The only rotor of an indoor flying toy, which must lift 29 g with something to spare. Heights from the floor:
- Shaft: a knurled end of 1.5 mm diameter, from height 14 up to 20, then thicker.
- Gear cover above: underside at 22.3.
- Surrounding ring: inside diameter 124 mm. The floor itself is at 0 when the toy stands.
- Turns clockwise seen from above, up to 6,000 rpm, with 6 mN m at peak and up to 0.38 N of lift.
- Children's fingers may touch it, and it will strike carpet and hair.
- It is fitted from below, after everything else in the drive.
- 300,000 a year.

Fingers decide the material: polypropylene bends where a stiffer plastic would cut or snap. The rotor is injection moulded in one piece, with the parting along the blade edges and the gate at the hub, so that both blades fill alike.

Two blades reach 57.4 mm from the axis, 4.6 mm inside the ring. The chord is widest, about 22 mm, a little past half radius, where the pitch is 26 degrees; it eases to 18 at the tip. The lowest edge stays about 4 mm off the floor. Tip corners are rounded to 2.5 mm.

The blades are 0.8 mm thick outside and 1.5 mm at the hub. There the lift bends each with 0.19 N x 38 mm, over a section modulus of 2 mm³: about 3.5 MPa. Spin at 6,000 rpm adds 1 MPa of tension. It also bends the blades upward, as the lift does, because they hang lower than their roots: 8 N x 4 mm over the same 2 mm³ is 16 MPa at most, and less as the blade straightens. Together that is up to about 21 MPa, below the 25 to 35 at which polypropylene yields.

The hub's bore is 1.46 mm on the 1.5 mm knurl and 5.5 mm deep, closed below. The shaft's end sets the height, and lift pushes the rotor onto it.

The model, in FreeCAD:

```python
"""Rotor. Its origin is on the axis, in the hub's underside, 12.5 mm above the floor."""

import math

import FreeCAD as App
import Part
from FreeCAD import Vector

PRESS = 0.04
ROTOR_SEAT_D = 1.5
SHAFT_Z = 14
ROTOR_Z = 12.5
HUB_D, HUB_H = 5, 7
BLADE = [(1, -1.2, 3.3, 1.2, 2, 0.1, 1.6), (8, -2.2, 2.8, 5.6, -0.5, 0.5, 1.2), (16, -2.5, 2.3, 11.2, -4.2, 0.9, 0.9), (25, -2.8, 1.8, 15, -7.4, 1.2, 0.8),
         (33, -3.1, 1.4, 15.8, -8, 1.3, 0.8), (42, -3.8, 1.1, 12.8, -6.5, 1.1, 0.8), (51, -4.7, 0.8, 8.4, -4.1, 0.8, 0.8), (57.5, -4.2, 0.3, 4, -2.4, 0.4, 0.8)]
TIP_CORNER = 2.5  # blunt, for the fingers


def rounded_outline(corners):
    """A face through corners (x, y, radius)."""
    points = [Vector(x, y, 0) for x, y, _ in corners]
    arcs, ends = [], []
    for i, (x, y, radius) in enumerate(corners):
        point = points[i]
        if not radius:
            arcs.append(None)
            ends.append((point, point))
            continue
        back = (points[i - 1] - point).normalize()
        ahead = (points[(i + 1) % len(points)] - point).normalize()
        half = back.getAngle(ahead) / 2
        start = point + back * (radius / math.tan(half))
        end = point + ahead * (radius / math.tan(half))
        middle = point + (back + ahead).normalize() * (radius / math.sin(half) - radius)
        arcs.append(Part.Arc(start, middle, end).toShape())
        ends.append((start, end))
    edges = []
    for i, arc in enumerate(arcs):
        edges.append(Part.LineSegment(ends[i - 1][1], ends[i][0]).toShape())
        if arc:
            edges.append(arc)
    return Part.Face(Part.Wire(edges))


def camber_line(row):
    """The middle line of one section of a blade, from its -y to its +y edge."""
    left, right = (Vector(row[0], *end) for end in sorted([row[1:3], row[3:5]]))
    up = Vector(1, 0, 0).cross((right - left).normalize())
    return Part.Arc(left, (left + right) * 0.5 + up * row[5], right).toShape()


def arc_slot(line, thickness):
    """The outline of a slot along an arc: two long sides and two round ends."""
    r = thickness / 2
    first, last = line.FirstParameter, line.LastParameter
    start, middle, end = (line.valueAt(p) for p in (first, (first + last) / 2, last))
    start_out, middle_out, end_out = ((p - line.Curve.Center).normalize() * r for p in (start, middle, end))
    arcs = [
        Part.Arc(start + start_out, middle + middle_out, end + end_out),
        Part.Arc(end + end_out, end + line.tangentAt(last) * r, end - end_out),
        Part.Arc(end - end_out, middle - middle_out, start - start_out),
        Part.Arc(start - start_out, start - line.tangentAt(first) * r, start + start_out),
    ]
    return Part.Wire([arc.toShape() for arc in arcs])


def aerofoil(rows, thicknesses):
    """A cambered plate with round edges, along +x."""
    sections = [arc_slot(camber_line(row), thickness) for row, thickness in zip(rows, thicknesses)]
    return Part.makeLoft(sections, True, False, False, 8)


tip, leading, trailing = BLADE[-1][0], BLADE[-1][1] - 0.6, BLADE[-1][3] + 1.4
plan = rounded_outline([(0, -10, 0), (tip - 8, -10, 0), (tip - 0.1, leading + 0.8, TIP_CORNER), (tip - 0.1, trailing - 1.6, TIP_CORNER), (tip - 10, 20, 0), (0, 20, 0)])
plan.translate(Vector(0, 0, -10))
blade = aerofoil(BLADE, [row[6] for row in BLADE]).common(plan.extrude(Vector(0, 0, 20)))

profile = rounded_outline([(0, 0, 0), (HUB_D / 2, 0, 1.2), (HUB_D / 2 - 0.3, HUB_H, 0), (0, HUB_H, 0)])
profile.rotate(Vector(0, 0, 0), Vector(1, 0, 0), 90)
hub = profile.revolve(Vector(0, 0, 0), Vector(0, 0, 1), 360)
rotor = hub.fuse([blade, blade.rotated(Vector(0, 0, 0), Vector(0, 0, 1), 180)]).removeSplitter()

top, down = Vector(0, 0, HUB_H), Vector(0, 0, -1)
sink_r = ROTOR_SEAT_D / 2 + 0.2
seat = Part.makeCylinder((ROTOR_SEAT_D - PRESS) / 2, ROTOR_Z + HUB_H - SHAFT_Z, top, down)
sink = Part.makeCone(sink_r, 0, sink_r / math.tan(math.radians(60 / 2)), top, down)
rotor = rotor.cut(seat.fuse(sink))

result = rotor
Part.show(result)
```
